On the drive shaft of a track, the sprocket hub must be kept from sliding toward the inner bearing. Fill the space between them.

Measure from the hub's end face. The bearing's inner ring begins 97.7 mm away; its face is 33.8 mm across with a 25 mm bore. The hub's bore opens to 32 mm at its face, and its outside is 48 mm. The shaft in between is 30 mm, tapering to 25 mm near the bearing.

Your piece turns with the shaft at 76 rpm and is slipped on from the bearing end, through a 44 mm hole in the side plate. A sideways shove on the track can press on it with 1,300 N. It is splashed with mud. Two are used per machine, so 80 a year.

A plain length of tube does this: it only has to push on two faces. I saw it from 35 mm steel tube with a 2 mm wall and zinc-plate it.

The 31 mm bore slips over the 30 mm shaft with 0.5 mm all round, so no machining is needed inside. The 35 mm outside reaches past the hub's 32 mm mouth and covers the rim of the bearing ring, yet passes the 44 mm hole with 4.5 mm to spare.

On the bearing side the contact runs from 31 to 33.8 mm, which is 142 mm². At 1,300 N that is 9 MPa. On the hub side it runs from 32 to 35 mm, with a little more area.

The length is 97.7 mm, the full distance between the faces. The saw cuts must be square, since the tube locates the hub along the shaft.

The part in build123d (millimetres):

```python
"""Shaft tube."""

from build123d import *

HOUSING_W = 210
U_OUT = HOUSING_W / 2
SPROCKET_W = 18
SHAFT_TUBE = (35, 2)
RING_Z = (1.7, 35.8)
CUT = Mode.SUBTRACT


def boss(d, z, spots=((0, 0),), mode=Mode.ADD, plane=Plane.XY):
    """Cylinders of diameter d between the limits z, at the spots of a plane."""
    with Locations(*[plane.location * Pos(x, y, sum(z) / 2) for x, y in spots]):
        Cylinder(d / 2, abs(z[1] - z[0]), mode=mode)


def bore(d, z, spots=((0, 0),), plane=Plane.XY):
    boss(d, z, spots, CUT, plane)


HUB_FACE = SPROCKET_W / 2
RING_BACK = U_OUT + RING_Z[0]
SHAFT_TUBE_L = RING_BACK - HUB_FACE


def ring(inside, outside, height):
    with BuildPart() as part:
        boss(outside, (0, height))
        bore(inside, (0, height))
    return part.part


d, wall = SHAFT_TUBE

result = ring(d - 2 * wall, d, SHAFT_TUBE_L)
```
